- Closes a small greased gearbox from above and holds two motors still in it.
- Datum: the half-shaft axis, which lies in the joint with the base, and the middle plane.
- Base: 19.8 mm wide, from 4.6 behind to 30.1 ahead. Its side walls step up round two 1 mm axles, one 2.86 ahead and 3.34 up, the other 7.11 ahead and 4.48 up. It has 1.1 mm holes at x = 8.5 each side, 22.3 ahead, and in a middle post on the half-shaft axis, 8.0 high, for 1.4 x 6 mm tapping screws with 2.7 mm heads.
- Highest gear: radius 3.3, centred 7.11 ahead and 4.48 up.
- Motors: 7 mm across, at x = 3.6 each side, 12.3 to 28.9 ahead. Each has a 2.3 mm nose at its rear end, and two leads at its front end, 1.4 each side of its axis.
- Half shafts: 1.5 mm, with 2.2 mm collars at x = 8.6 to 9.1 each side. Their inner bearings stand at x = 3.4, and the sprockets' hubs begin at x = 12.55.
- Hull: side walls at x = 10.1 to 11.4 each side, with slots 3.64 wide round the half shafts, open upward to 4.7. Rear fixing post 6.3 behind, 3.7 up.
- Four 0.6 mm motor leads must run back over the cover.
- Above: a battery at 6.9 over the motors, board pins at 11.7 over the gears.
- 2,000 a year.

The cover has two jobs that could fight: closing on the base and gripping the motors. So the front part, over the motors, stands 0.3 mm clear of the base. Two screws beside the cans draw that slit together and clamp them in half-rounds of 6.96 mm. A third screw pulls the flat roof down on the base's middle post.

It is moulded in PA6 with 0.8 mm side walls and a 1 mm roof. The roof's underside lies 8.0 mm up, 0.2 mm over the highest gear. The sides are cut away where the base steps up round the axles, so the cover also caps those seats.

Cheeks 3.4 mm wide fill the hull's slots over the half shafts, and inner caps close their second bearings. A tongue at the rear, 1.5 mm thick, reaches the fixing post. Two forks on top grip the four leads, which are pressed in two on two. Two leads measure 1.2 mm, and prongs set that far apart would hold nothing, as their draft opens the gap to 1.21 mm at the foot and 1.24 mm at the top. So the gap is 1.01 mm at the foot and 1.04 mm at the top, and squeezes each pair by 0.16 to 0.19 mm.

The model, in CadQuery:

```python
"""Gearbox cover. The half-shaft axis lies at y = 25, z = 9.5; ahead is toward -y, and up is +z."""

from math import asin, cos, degrees, radians, sin, tan
import cadquery as cq

SIDES = (-1, 1)  # left, right
DRAFT = 1
RIB_DRAFT = 0.6
LEAN = tan(radians(DRAFT))
CASE_SCREW = (1.4, 6, 2.7, 1.15)
CASE_CLEAR = 1.6
CASE_BOSS_R = 1.5
DRIVE_Y, DRIVE_Z = 25, 9.5
END_FLOAT = 0.2
RUNNING = 0.12
TAIL_Y = 34.5
TAIL_TOP = 14.2
CENTRES, WORM_CENTRES, FIRST_SLOPE = 4.4, 4.48, 15
LAST_SLOPE = degrees(asin(WORM_CENTRES / CENTRES - sin(radians(FIRST_SLOPE))))
AXLE_B = (DRIVE_Y - CENTRES * cos(radians(LAST_SLOPE)), DRIVE_Z + CENTRES * sin(radians(LAST_SLOPE)))
AXLE_A = (AXLE_B[0] - CENTRES * cos(radians(FIRST_SLOPE)), DRIVE_Z + WORM_CENTRES)
AXLE_D = 1
GEAR_END_X = 8.6
SHAFT_D = 1.5
SHAFT_IN = 1.9
COLLAR_D = 2.2
COLLAR_T = 0.5
SHAFT_SEAT_D = SHAFT_D + RUNNING
MOTOR_D = 7
MOTOR_L = 16.6
MOTOR_NOSE_D = 2.3
MOTOR_NOSE_L = 0.4
MOTOR_X, MOTOR_Y, MOTOR_SQUEEZE = 3.6, 12.7, 0.04
MOTOR_REAR = MOTOR_Y - MOTOR_L
LEAD_D, LEAD_X = 0.6, 1.4
CASE_HALF, CASE_WALL, COVER_SIDE, CASE_REAR = 9.9, 1, 0.8, 29.6
CASE_FRONT, CHAMBER_Y = MOTOR_REAR - END_FLOAT - CASE_WALL, MOTOR_Y + END_FLOAT
ROOF_Z, ROOF_END_Y = 18.5, DRIVE_Y + CASE_BOSS_R + 0.6  # the roof's flat underside reaches past the base's middle boss, on which it is screwed down
TOWER_FLAT = 1.1
CHEEK_R, CHEEK_X, BEARING_NOSE_R, BEARING_NOSE_X = 1.7, 11.9, 1.4, 12.4
SEAT_X, SEAT_T, SEAT_W = 3.4, 1.2, 3.6
FRONT_MOUNT_Y, REAR_MOUNT_Y, REAR_MOUNT_Z = -7, 31.3, 13.2
TONGUE_R, BASE_TONGUE_T, COVER_TONGUE_T = 1.6, 1, 1.5
MOUNT_SCREWS = [(0, FRONT_MOUNT_Y, DRIVE_Z + COVER_TONGUE_T), (0, REAR_MOUNT_Y, REAR_MOUNT_Z + COVER_TONGUE_T)]
FORK_L, FORK_H, FORK_GAP = 2.4, 1.4, 1  # two forks on the cover grip the motor leads; the gap is 0.2 less than two leads
LEAD_FORKS = [(-MOTOR_X, 3.5, DRIVE_Z + MOTOR_D / 2 + CASE_WALL), (-MOTOR_X, 18, ROOF_Z)]
CLAMP_X, CLAMP_Y, CLAMP_W, CLAMP_H, CLAMP_SLIT = 8.5, 2.7, 3.2, 2.4, 0.3
CLAMP_SCREWS = [(s * CLAMP_X, CLAMP_Y) for s in SIDES]
COVER_SCREWS = [*((*at, DRIVE_Z + CLAMP_H) for at in CLAMP_SCREWS), (0, DRIVE_Y, ROOF_Z)]


def tapered(x, y, z0, z1, draft=DRAFT):
    """A rectangle at z0 that narrows by the draft on its way to z1."""
    less = abs(z1 - z0) * tan(radians(draft))
    width, length = x[1] - x[0], y[1] - y[0]
    return (
        cq.Workplane("XY", origin=((x[0] + x[1]) / 2, (y[0] + y[1]) / 2, z0))
        .rect(width, length)
        .workplane(offset=z1 - z0)
        .rect(width - 2 * less, length - 2 * less)
        .loft(ruled=True)
    )


def drafted_across(side, half, z0, z1):
    """A side outline, drawn out along x: of the given half width at z0, and narrower by the draft at z1."""
    less = abs(z1 - z0) * LEAN
    across = (
        cq.Workplane("XZ")
        .polyline([(-half, z0), (half, z0), (half - less, z1), (less - half, z1)])
        .close()
        .extrude(TAIL_Y + 5, both=True)
    )
    return cq.Workplane("YZ").polyline(side).close().extrude(half + 1, both=True).intersect(across)


def barrels(radius, front, rear, way):
    """The lower (-1) or upper (1) halves of two drums round the motors, with drafted ends."""
    return (
        cq.Workplane("XZ", origin=(0, rear, DRIVE_Z))
        .moveTo(-MOTOR_X, 0)
        .circle(radius)
        .extrude(rear - front)
        .moveTo(MOTOR_X, 0)
        .circle(radius)
        .extrude(rear - front)
        .intersect(tapered((-CASE_HALF, CASE_HALF), (front, rear), DRIVE_Z, DRIVE_Z + way * (radius + 1)))
    )


def motor_room(way):
    """Cradles for the cans, with the openings for their noses and leads. Each can floats lengthwise until it is clamped, so its worm sets its place."""
    front = MOTOR_REAR - END_FLOAT
    motors = [(s * MOTOR_X, 0) for s in SIDES]
    noses = (
        cq.Workplane("XZ", origin=(0, CHAMBER_Y, DRIVE_Z))
        .pushPoints(motors)
        .circle(MOTOR_NOSE_D / 2 + 0.1)
        .extrude(CASE_WALL + 0.2 if way > 0 else MOTOR_NOSE_L + 0.1, both=True)
    )
    leads = (
        cq.Workplane("XZ", origin=(0, front, DRIVE_Z))
        .pushPoints(motors)
        .slot2D(2 * LEAD_X + 2 * LEAD_D, 2 * LEAD_D)
        .extrude(CASE_WALL + 0.2, both=True)
    )
    return (
        barrels((MOTOR_D - MOTOR_SQUEEZE) / 2, front, CHAMBER_Y, way)
        .union(tapered((-MOTOR_X, MOTOR_X), (front, CHAMBER_Y), DRIVE_Z, DRIVE_Z + way * 1.5))  # blunts the ridge between the cans
        .union(noses)
        .union(leads)
    )


def tower_outline():
    """The side walls of the base step up to the two gear axles."""
    (ay, az), (by, bz) = AXLE_A, AXLE_B
    return [(ay - TOWER_FLAT - 1, DRIVE_Z), (by + TOWER_FLAT + 0.1, DRIVE_Z), (by + TOWER_FLAT - 0.1, bz), (by - TOWER_FLAT, bz), (ay + TOWER_FLAT, az), (ay - TOWER_FLAT, az)]


def tongue(y, z, thickness):
    """An ear at one end, by which the gearbox is screwed into the hull."""
    root = CASE_FRONT + CASE_WALL / 2 if y < 0 else CASE_REAR - CASE_WALL / 2
    neck = cq.Workplane("XY", origin=(0, (y + root) / 2, z)).rect(2 * TONGUE_R, abs(y - root)).extrude(thickness)
    return (
        cq.Workplane("XY", origin=(0, y, z))
        .rect(2 * TONGUE_R, 2 * TONGUE_R)
        .extrude(thickness)
        .edges("|Z")
        .fillet(0.6)
        .union(neck)
    )


def clamp_lugs(z):
    """The lugs beside the motors, whose screws draw the cradles shut."""
    return tapered((MOTOR_X + 2.2, CASE_HALF), (CLAMP_Y - CLAMP_W / 2, CLAMP_Y + CLAMP_W / 2), DRIVE_Z, z).mirror("YZ", union=True)


def seats():
    """What the half shafts, the axles and the two mounting screws take out of both halves."""
    collars = cq.Workplane("YZ", origin=(GEAR_END_X + 0.1, DRIVE_Y, DRIVE_Z)).circle(COLLAR_D / 2 + 0.15).extrude(COLLAR_T)
    axles = cq.Workplane("YZ").pushPoints([AXLE_A, AXLE_B]).circle(AXLE_D / 2).extrude(CASE_HALF + 1, both=True)
    bores = (
        cq.Workplane("YZ", origin=(SHAFT_IN, DRIVE_Y, DRIVE_Z))
        .circle(SHAFT_SEAT_D / 2)
        .extrude(BEARING_NOSE_X)
        .union(collars)
        .mirror("YZ", union=True)
        .union(axles)
    )
    for at in MOUNT_SCREWS:
        bores = bores.union(cq.Workplane("XY", origin=at).circle(CASE_CLEAR / 2).extrude(-(BASE_TONGUE_T + COVER_TONGUE_T)))
    return bores


def half_round(radius, reach, way):
    """The lower (-1) or upper (1) half of a sleeve round the half shafts."""
    return (
        cq.Workplane("YZ", origin=(0, DRIVE_Y, DRIVE_Z))
        .moveTo(-radius, 0)
        .threePointArc((0, way * radius), (radius, 0))
        .close()
        .extrude(reach, both=True)
    )


def cover_body(wall, side_wall):
    """The roof over the gears, or with walls the room under it."""
    front, rear, high = CHAMBER_Y + wall, CASE_REAR - wall, ROOF_Z - wall
    knee = ROOF_Z - (CASE_REAR - ROOF_END_Y) - 0.4 * wall
    side = [(front, DRIVE_Z), (rear, DRIVE_Z), (rear - (knee - DRIVE_Z) * LEAN, knee), (ROOF_END_Y - 0.4 * wall, high),
            (CHAMBER_Y + 1.4 + 0.4 * wall, high), (front + (high - DRIVE_Z) * LEAN, ROOF_Z - 1.2 - 0.4 * wall)]
    return drafted_across(side, CASE_HALF - side_wall, DRIVE_Z, high)


def cover_outside():
    body = (
        cover_body(0, 0)
        .union(barrels(MOTOR_D / 2 + CASE_WALL, CASE_FRONT, CHAMBER_Y + CASE_WALL / 2, 1))
        .union(half_round(BEARING_NOSE_R, BEARING_NOSE_X, 1))
        .union(tapered((-CHEEK_X, CHEEK_X), (DRIVE_Y - CHEEK_R, DRIVE_Y + CHEEK_R), DRIVE_Z, TAIL_TOP))  # cheeks that close the hull's slots
        .union(tongue(REAR_MOUNT_Y, REAR_MOUNT_Z, COVER_TONGUE_T))
        .union(clamp_lugs(DRIVE_Z + CLAMP_H))
    )
    for at in COVER_SCREWS[:2]:  # room for the heads
        body = body.cut(cq.Workplane(obj=cq.Solid.makeCone(CASE_SCREW[2] / 2 + 0.05, CASE_SCREW[2] / 2 + 0.1, CLAMP_H, cq.Vector(*at))))
    for at in LEAD_FORKS:  # the leads are pressed in between the prongs, two on two
        for s in SIDES:
            prong = tapered(sorted((s * FORK_GAP / 2, s * (FORK_GAP / 2 + 0.9))), (-FORK_L / 2, FORK_L / 2), -0.4, FORK_H, RIB_DRAFT)
            body = body.union(prong.translate(at))
    return body


def make_gearbox_cover():
    slit = (
        cq.Workplane("XY", origin=(0, (CASE_FRONT + CHAMBER_Y) / 2, DRIVE_Z))
        .rect(2 * CASE_HALF, CHAMBER_Y - CASE_FRONT)
        .extrude(CLAMP_SLIT)
    )
    towers = cq.Workplane("YZ").polyline(tower_outline()).close().extrude(CASE_HALF, both=True)
    cover = (
        cover_outside()
        .cut(cover_body(CASE_WALL, COVER_SIDE))
        .cut(motor_room(1))
        .cut(slit)  # the slit of the motor clamp
        .cut(towers)
    )
    cap = tapered((-SEAT_T / 2, SEAT_T / 2), (-SEAT_W / 2, SEAT_W / 2), ROOF_Z - CASE_WALL + 0.2, DRIVE_Z, RIB_DRAFT)
    for s in SIDES:  # caps of the inner bearings
        cover = cover.union(cap.translate((s * SEAT_X, DRIVE_Y, 0)))
    for at in COVER_SCREWS:
        cover = cover.cut(cq.Workplane("XY", origin=at).circle(CASE_CLEAR / 2).extrude(-CLAMP_H))
    return cover.cut(seats())


result = make_gearbox_cover()
```
